A safety scanner hangs behind each rear wheel of our vehicle, and the tyre throws dirt straight at it. Design the shield that goes between them.

Measure sideways from the scanner's axis and up from the ground. The tyre is 203 mm wide, centred 55 mm inboard. The shield lies on the rear face of a steel band whose lower edge is up to 375 mm high here. The band is flat to 45 mm outboard, then curves forwards at a radius of 280 mm. The scanner's axis is 55 mm behind the shield and its underside is at 124 mm. It looks out at 153 mm and must see forwards past the shield's outer edge at 45 degrees, along the vehicle's flank.

A protective hood is welded to the shield's rear; its legs are 83 mm out on both sides, from 178 to 470 mm up. Stay above 110 mm. Stones, water, knocks from carts. 80 a year.

The tyre reaches from 157 mm inboard to 47 mm outboard of the scanner. The shield runs from 165 to 48, so it covers the full width with 8 mm to spare inboard and 1 mm outboard. Going out to 55 would spare 8 mm there too, but it would put the edge on the scanner's 45 degree line, since the axis stands 55 behind. That would leave nothing for the width of the beam or for a plate welded slightly off. At 48 the edge clears the line by 5 mm.

Higher up, above the scan window, the plate widens to 88 mm outboard. That leaves 5 mm beyond the hood's leg for a weld. The top is at 475 mm for the same reason, and it overlaps the band by 100 mm. The bottom is at 122, just below the scanner's underside.

It is a flat 5 mm plate in S355, because it carries the hood and takes its knocks. Laser cutting gives the stepped outline in one pass, with rounded corners. The two at the top and bottom of the wide part's outboard edge have a 5 mm radius, because a sharp corner cuts people and loses its paint. That still leaves the weld its 5 mm round the corners of the hood's leg. It is welded to the band and painted with the frame. Where the band curves away, the flat plate stands up to 3 mm off it, and the fillet weld there is made larger by the gap.

CAD program (CadQuery, mm):

```python
"""Mud shield. Welded on the rear skirt, between tyre and scanner; x = 0 at the scanner, and +x is outboard."""

import cadquery as cq

SCANNER_Z = 240
REAR_BRACKET_TOP = 470
MUD_T = 5
MUD_X = (-165, 48)  # the outer edge clears the scanner's 45 degree line by 5
MUD_LOW = SCANNER_Z - 118
SCANNER_GUARD_R = 83
SCANNER_BODY = 62

(inner, outer), wide, low = MUD_X, SCANNER_GUARD_R + 5, SCANNER_Z - SCANNER_BODY
top = REAR_BRACKET_TOP + 5

# the step and the upper outboard corner
step_corners = cq.selectors.BoxSelector((outer - 1, -MUD_T, low - 6), (wide + 1, MUD_T, top + 1))

result = (
    cq.Workplane("XZ")
    .polyline([(inner, MUD_LOW), (outer, MUD_LOW), (outer, low - 5), (wide, low - 5), (wide, top), (inner, top)])
    .close()
    .extrude(MUD_T / 2, both=True)
    .edges("|Y")
    .edges(step_corners)
    .fillet(5)
    .faces("<Z")
    .edges(">X")
    .fillet(10)
    .faces("<X")
    .edges("|Y")
    .fillet(20)
)
```
